- Job: carries the left edge of a hot water pressure washer's floor plate above the concrete, closes that side of the base and anchors it.
- Datum: x outward from the floor plate's side edge, y back from its front edge, z up from the ground. The plate is 1,655 mm long; its underside is at z = 115.
- A post and a brace are held by M8 bolts through this side at z = 136: the post by two, at y = 703 and 735, the brace by one, at y = 1,568.
- Removable side panels stand on it at z = 152. Their lower flanges have slots 34 long, from x = -4 to 3.5, centred at y = 150.5, 554.5, 861 and 1,563. These must locate them.
- Nuts under the floor begin at x = -203.
- Anchors: M16, one near each end.
- Load: half of 640 kg, about 3.1 kN, if the ground is uneven.
- Wet floor, detergent. 300 a year.

One folded piece can be side wall, foot and floor support at once. It is 3 mm S235, laser cut, folded and powder coated with the welded base.

The wall rises outside the floor's edge to 152 mm, where the side panels stand. Four tabs, 30 long and 8 high, enter their slots with 2 mm of play at each end. Under the wall the sheet turns in to a flat foot about 76 mm wide, then slopes up over 100 mm to a 26 mm flange against the floor's underside. The floor is thus held at its edge and again further in, and the flange ends 4 mm short of the nuts.

On uneven ground the skid may rest at its ends only. With the load spread along it, the wall alone, 3 mm thick and 152 high, would then bend at (3,100 x 1,655 / 8) / (3 x 152² / 6) = 56 MPa, against a yield of 235; the section is set by stiffness and welding.

Holes of 18 mm for the anchors lie in the foot, 25 mm from each end. The bolts for post and brace get 9 mm holes.

The model, in CadQuery:

```python
"""Left skid.

Here x runs inward from the wall's outer face, which is at x = 3 in the brief,
and y runs back from mid-length, y = 827.5 in the brief; z is the same.
SEAM_Y, BRACE_Y and LATCH_YS count from the cabinet's front, 12 ahead of the floor plate's.
"""

import math

import cadquery as cq

BOTH = (-1, 1)
LENGTH = 1715
PLATE = 3
LONG_BEND = 6  # inside radius, from the long punch that also folds the side panels
SEAM_Y = 731
SEAM = 4
SMALL_L, LARGE_L = SEAM_Y - SEAM / 2, LENGTH - SEAM_Y - SEAM / 2
LATCH_SPANS = {SMALL_L: 404, LARGE_L: 702}
TAB_L, TAB_H = 30, 8  # on the base, to locate the side panels
POST_BOLTS = 32
BASE_L, BASE_H, BASE_Y = 1655, 152, 12
FLOOR_Z = 118
SKID_FOOT, SKID_SPLAY, SKID_FLANGE, ANCHOR_D, ANCHOR_IN = 76, 100, 26, 18, 25
BOLT_Z = 136
BRACE_Y = 1580
BASE_MID = BASE_Y + BASE_L / 2

LATCH_YS = [
    y + s * LATCH_SPANS[l] / 2
    for l, y in ((SMALL_L, SMALL_L / 2), (LARGE_L, LENGTH - LARGE_L / 2))
    for s in BOTH
]
SIDE_BOLT_YS = [SEAM_Y + s * POST_BOLTS / 2 for s in BOTH] + [BRACE_Y]

# Corners of the folded sheet, inside and outside each bend
top = FLOOR_Z - PLATE
rise = top - PLATE / 2 - PLATE / 2 + PLATE / 2 - PLATE / 2
miter = PLATE / 2 * math.tan(math.atan2(rise, SKID_SPLAY) / 2)
knee = SKID_FOOT + SKID_SPLAY
end = knee + SKID_FLANGE
inside = [(PLATE, PLATE), (SKID_FOOT - miter, PLATE), (knee + miter, top - PLATE)]
outside = [(0, 0), (SKID_FOOT + miter, 0), (knee - miter, top)]

skid = (
    cq.Workplane("XZ")
    .polyline([
        (0, BASE_H), outside[0], outside[1], inside[2], (end, top - PLATE),
        (end, top), outside[2], inside[1], inside[0], (PLATE, BASE_H),
    ])
    .close()
    .extrude(BASE_L / 2, both=True)
)
for corners, radius in ((inside, LONG_BEND), (outside, LONG_BEND + PLATE)):
    for x, z in corners:
        skid = skid.edges(cq.selectors.NearestToPointSelector((x, 0, z))).fillet(radius)

tabs = (
    cq.Workplane("XY", origin=(PLATE / 2, 0, BASE_H))
    .pushPoints([(0, y - BASE_MID) for y in LATCH_YS])
    .box(PLATE, TAB_L, TAB_H, centered=(True, True, False))
)
anchor_holes = (
    cq.Workplane("XY")
    .pushPoints([(SKID_FOOT / 2, s * (BASE_L / 2 - ANCHOR_IN)) for s in BOTH])
    .circle(ANCHOR_D / 2)
    .extrude(PLATE)
)
bolt_holes = (
    cq.Workplane("YZ")
    .pushPoints([(y - BASE_MID, BOLT_Z) for y in SIDE_BOLT_YS])
    .circle(9 / 2)
    .extrude(PLATE)
)

result = skid.union(tabs).cut(anchor_holes).cut(bolt_holes)
```
